The trainer's screen has to stay at whatever tilt the therapist leaves it, with no knob to tighten. It hangs in a steel yoke on an M10 bolt. The yoke's ears are 43 mm apart inside, and the aluminium stem between them is 40 mm across its flats. One friction piece fills the gap on each side.

A disc spring on the bolt presses the stack together with about 740 N. The screen's weight asks for 1.3 N m at most, and touching it adds some. A 6 mm stop pin crosses the stem 16 mm below the bolt's axis. The joint runs dry, for years. We need 600 a year.

Steel rubbing dry on aluminium would gall, so the piece is phenolic laminate, which wears slowly and rubs evenly without grease. Thickness is half the free gap: (43 − 40) / 2 = 1.5 mm.

More diameter means more torque, but the stop pin's surface lies 13 mm from the axis. An outside of 24 mm keeps 1 mm clear of it. The bore is 10.3 mm, an easy fit on the bolt.

The mean radius is then about 8.6 mm. Two washers under 740 N give 2 × 740 × 0.0086 = 12.7 N m times the friction coefficient. Even at 0.2 that is 2.5 N m, almost twice what the screen's weight asks.

It is a plain ring, milled from sheet on a router, so it needs no tool of its own. A laser would char the laminate's edges and give off harmful fumes.

The model, in CadQuery:

```python
"""Friction washer."""

import cadquery as cq

TILT_HOLE = 10.2
FRICTION_D, FRICTION_T = 24, 1.5

result = (
    cq.Workplane("XY")
    .circle(FRICTION_D / 2)
    .circle(TILT_HOLE / 2 + 0.05)
    .extrude(FRICTION_T)
)
```
